When a pipette controller is laid on its back, a fitted pipette should slope down toward its tip, so that leftover liquid runs away from the filter. This removable stand makes that happen. It grips the barrel, 30 mm wide, in an oval recess on each side, 38.5 x 15 mm, whose floors are 27.5 mm apart. From the recess centres, with x forward along the barrel and z up, the barrel's rounded top is at z = 26.9 and its tail ends at x = -38. The grip's heel, which also touches the bench, is at x = -42, z = -99. The pipette leaves the nose at x = 84, z = -50, pointing along -z, up to 350 mm long, and its tip must not touch. The controller weighs 180 g. Its rear display should stay visible. Fitting and removal are by hand; 10,000 a year.

With heel and stand on the bench, the pipette slopes only if the stand reaches further back than the heel. Two arms run back to x = -63, which tilts the pipette down by about 12° and leaves a 350 mm one about 60 mm clear at its tip. The bench pushes almost along the arms, so a section of 7 x 2.4 mm is ample for 2 N.

An arch joins the arms behind the tail, open in the middle so that the display can be read. A second arch crosses the barrel's top with 0.4 mm of clearance and acts as the spring. Pads on the cheeks drop 1.25 mm into the recesses and press lightly on their floors.

To clip on, each side spreads 1.6 mm. Taken as a plain cantilever 27 mm long, that strains the plastic by 1.5 x 2.4 x 1.6 / 27², or 0.8%, which ABS takes repeatedly. It is injection moulded in one piece.

CAD program (FreeCAD, mm):

```python
"""Rest."""

import math
import FreeCAD as App
import Part
from FreeCAD import Vector

WIDTH = 30
DRAFT = 0.6
BADGE_L = 37.5
BADGE_W = 14
RECESS = 1.5
FILM = 0.25
REST_T, REST_L, REST_LEG, REST_BAND, REST_STRAP_X, REST_ARCH, REST_CHEEK = 2.4, 63, 7, 8, 2, 11.9, (BADGE_L + 2, BADGE_W + 2)
REST_HALF, REST_SPRING, REST_GAP = WIDTH / 2 + 0.4, 0.35, REST_BAND + 1.4  # the arches clear the barrel, and only the pads spring onto it
REST_PAD, REST_OVAL = REST_HALF - (WIDTH / 2 - RECESS + FILM) + REST_SPRING, (BADGE_L + 0.7, BADGE_W + 0.7)

XZ = App.Rotation(Vector(1, 0, 0), 90)  # x stays along X, y goes along Z
YZ = App.Rotation(Vector(1, 1, 1), 120)  # x goes along Y, y along Z


def rounded(corners):
    """An outline through (x, y, radius) corners."""
    points = [Vector(x, y, 0) for x, y, radius in corners]
    arcs = []
    for i, (x, y, radius) in enumerate(corners):
        corner = points[i]
        back = (points[i - 1] - corner).normalize()
        ahead = (points[(i + 1) % len(points)] - corner).normalize()
        angle = back.getAngle(ahead) / 2
        reach = radius / math.tan(angle)
        middle = corner + (back + ahead).normalize() * (radius / math.sin(angle) - radius)
        arcs.append((corner + back * reach, middle, corner + ahead * reach))
    edges = []
    for i, arc in enumerate(arcs):
        edges.append(Part.LineSegment(arcs[i - 1][2], arc[0]).toShape())
        edges.append(Part.Arc(*arc).toShape())
    return Part.Face(Part.Wire(edges))


def polygon(*corners):
    """A face with sharp (x, y) corners."""
    points = [Vector(x, y, 0) for x, y in corners]
    return Part.Face(Part.makePolygon(points + points[:1]))


def slot(length, width):
    """A slot of this overall length, centred on the origin."""
    r = width / 2
    c = length / 2 - r
    return Part.Face(Part.Wire([
        Part.LineSegment(Vector(-c, -r, 0), Vector(c, -r, 0)).toShape(),
        Part.Arc(Vector(c, -r, 0), Vector(c + r, 0, 0), Vector(c, r, 0)).toShape(),
        Part.LineSegment(Vector(c, r, 0), Vector(-c, r, 0)).toShape(),
        Part.Arc(Vector(-c, r, 0), Vector(-c - r, 0, 0), Vector(-c, -r, 0)).toShape(),
    ]))


def extrude_both(face, plane, amount):
    """The face, turned onto its plane and extruded by amount each way."""
    solid = face.translated(Vector(0, 0, -amount)).extrude(Vector(0, 0, 2 * amount))
    return solid.transformed(App.Placement(Vector(0, 0, 0), plane).toMatrix())


def rest_arch(grow):
    """What the rest's arches go round, grown outward."""
    half, lean = REST_HALF + grow, math.tan(math.radians(DRAFT))
    outline = rounded([(half + 10 * lean, -10, 0.1), (half - 27 * lean, REST_ARCH + half, half - 1), (27 * lean - half, REST_ARCH + half, half - 1), (-half - 10 * lean, -10, 0.1)])
    return extrude_both(outline, YZ, REST_L + 1)


top, leg, band, x = 40, REST_LEG / 2, REST_BAND / 2, REST_STRAP_X

cheek = extrude_both(slot(*REST_CHEEK), XZ, WIDTH)
rear = extrude_both(rounded([(-REST_L - 0.1, -leg, 8), (0, -leg, 1), (0, leg, 1), (REST_BAND - REST_L, leg, 3), (REST_BAND - REST_L - 0.4, top, 1), (0.4 - REST_L, top, 1)]), XZ, WIDTH)
strap = extrude_both(polygon((x - band, 0), (x + band, 0), (x + band - 0.45, top), (x - band + 0.45, top)), XZ, WIDTH)
rest = cheek.multiFuse([rear, strap]).removeSplitter()

# the edges that run across the rest, where the strap and the leg meet the cheek
across = [e for e in rest.Edges if abs(e.CenterOfMass.y) < 0.01]
rest = rest.makeFillet(5, [e for e in across if abs(e.CenterOfMass.x - x) < band and abs(e.CenterOfMass.z - REST_CHEEK[1] / 2) < 0.01])
across = [e for e in rest.Edges if abs(e.CenterOfMass.y) < 0.01]
rest = rest.makeFillet(10, [e for e in across if -BADGE_L < e.CenterOfMass.x < -BADGE_W and abs(abs(e.CenterOfMass.z) - leg) < 0.01])

rest = rest.common(rest_arch(REST_T)).cut(rest_arch(0))

# the pads ride over the barrel's round top and drop into the badge recesses; spreading the cheeks frees them
low, high = REST_GAP / 2, REST_GAP / 2 - REST_OVAL[1] * math.tan(math.radians(DRAFT))
rise = REST_OVAL[1] / 2
gap = polygon((x - low, -rise), (x + low, -rise), (x + high, rise), (x - high, rise))
pads = extrude_both(slot(*REST_OVAL), XZ, REST_HALF + 1).cut(extrude_both(gap, XZ, REST_HALF + 2))
rest = rest.fuse(pads).removeSplitter().cut(rest_arch(-REST_PAD)).removeSplitter()

result = rest
Part.show(result)
```
